- What it does: holds a micrometer head at the end of a slide's fixed rail, and anchors the spring that pulls the carriage against the spindle.
- Datum: centre of the rail's end face at its foot; x away from the rail, z up.
- Seat: a ledge at z = 0, from x = 0 to 5.8. It may be tapped 5.5 mm deep. Beyond it, the space below is free.
- Head: stem 9.5 mm h6, 9.5 mm long, spindle 5 mm, axis at y = −4.2, z = 4. The stem's inner end sits at x = 8.5.
- Spring: 4 mm outside, axis at y = 4.2, z = 4, end loop held at x = 9.5. It pulls with up to 7.4 N.
- The carriage passes over as far as x = 6.95. Its opening is 26 mm wide and 8.3 mm high.
- A lug under the carriage stops against the face at x = 0, with up to 83 N.
- Room air, isopropanol.
- 600 a year, two per product.

The carriage runs over the first 6.95 mm, while the stem needs more height than its opening allows. That gives a stepped block, milled from 6061-T6 and black anodised with the fits masked.

- **Step, 7 mm long, 8 mm high, 25.4 mm wide:** it passes through the opening with 0.3 mm at the top and each side. Two M2 screws sit in counterbores, so nothing stands proud.
- **Head block, 11 × 14 mm:** the stem bore reaches 0.75 mm below the ledge. The block therefore drops 2.2 mm, which leaves 1.45 mm under the bore.
- **Stem bore, 9.5 mm deep:** its floor places the head. An M2.5 set screw holds it, from above or from the side.
- **Spring bore, 5 mm:** an M2 screw from below crosses it and passes through the loop, with thread on both sides of the bore.

Spindle and spring both act on this one piece, so their forces cancel. The stop tips the bracket about the ledge's edge and puts at most 83 × 8 / 2.9 / 2 = 115 N on each ledge screw.

The part in CadQuery (millimetres):

```python
"""Bracket."""

import cadquery as cq

PITCH = {2: 0.4, 2.5: 0.45, 3: 0.5, 4: 0.7, 5: 0.8}
CLEAR = {2: 2.4, 2.5: 2.9, 3: 3.4, 3.5: 3.7, 5: 5.5}
SINK = {2: (4.1, 2.2), 2.5: (4.8, 2.7), 3: (5.8, 3.2), 3.5: (6.2, 3.7)}  # counterbores: diameter, depth
TAP_DEPTH = 5.5
PEDESTAL_L = 44.4
PEDESTAL_H = 8
DRIVE_Z = 4
DRIVE_Y = 4.2  # spindle at -y, spring at +y
BASE_L = 56
BRACKET_W, BRACKET_L, BRACKET_H, BRACKET_Z, STEP_L = 25.4, 11, 14, -2.2, 7
BLOCK_T, BLOCK_SCREW_Y = (BASE_L - PEDESTAL_L) / 2, 9.5
STEM_BORE, STEM_SCREW_X = 9.5, 13.2  # takes a 9.5 h6 micrometer stem, which seats on its floor
SPINDLE_HOLE, SPRING_HOLE, SPRING_DEPTH, ANCHOR_X, ANCHOR_TAP = 5.4, 5, 11.5, 9.5, 11  # pushed home, the spring has its loop over the screw
STEM_L = 9.5
SIDES = (-1, 1)

BLOCK_HOLES = [(BLOCK_T / 2, side * BLOCK_SCREW_Y) for side in SIDES]

# Hole mouths: each plane looks out of the face that is drilled
STEP_TOP = cq.Workplane("XY", origin=(0, 0, PEDESTAL_H))
TOP = cq.Workplane("XY", origin=(0, 0, BRACKET_Z + BRACKET_H))
BOTTOM = cq.Workplane("YX", origin=(0, 0, BRACKET_Z))
FRONT = cq.Workplane("YZ", origin=(STEP_L + BRACKET_L, 0, 0))
BACK = cq.Workplane("ZY")
SIDE = cq.Workplane("XZ", origin=(0, -BRACKET_W / 2, 0))

bracket = (
    cq.Workplane("XZ")
    .polyline([
        (0, 0),
        (STEP_L, 0),
        (STEP_L, BRACKET_Z),
        (STEP_L + BRACKET_L, BRACKET_Z),
        (STEP_L + BRACKET_L, BRACKET_Z + BRACKET_H),
        (STEP_L, BRACKET_Z + BRACKET_H),
        (STEP_L, PEDESTAL_H),
        (0, PEDESTAL_H),
    ])
    .close()
    .extrude(BRACKET_W / 2, both=True)
)

# block screws
bracket = (
    bracket.copyWorkplane(STEP_TOP)
    .pushPoints(BLOCK_HOLES)
    .cboreHole(CLEAR[2], SINK[2][0], SINK[2][1], PEDESTAL_H)
)

# micrometer stem and spindle
bracket = bracket.copyWorkplane(FRONT).pushPoints([(-DRIVE_Y, DRIVE_Z)]).hole(STEM_BORE, STEM_L)
bracket = bracket.copyWorkplane(BACK).pushPoints([(DRIVE_Z, -DRIVE_Y)]).hole(SPINDLE_HOLE, STEP_L + BRACKET_L)

# spring and its tapped anchor hole
bracket = bracket.copyWorkplane(BACK).pushPoints([(DRIVE_Z, DRIVE_Y)]).hole(SPRING_HOLE, SPRING_DEPTH)
for d, depth in ((2, ANCHOR_TAP), (2 - PITCH[2], ANCHOR_TAP + 2 * PITCH[2])):
    bracket = bracket.copyWorkplane(BOTTOM).pushPoints([(DRIVE_Y, ANCHOR_X)]).hole(d, depth)

# stem screws
bracket = bracket.copyWorkplane(TOP).pushPoints([(STEM_SCREW_X, -DRIVE_Y)]).hole(2.5, TAP_DEPTH)
bracket = bracket.copyWorkplane(SIDE).pushPoints([(STEM_SCREW_X, DRIVE_Z)]).hole(2.5, TAP_DEPTH)

result = bracket
```
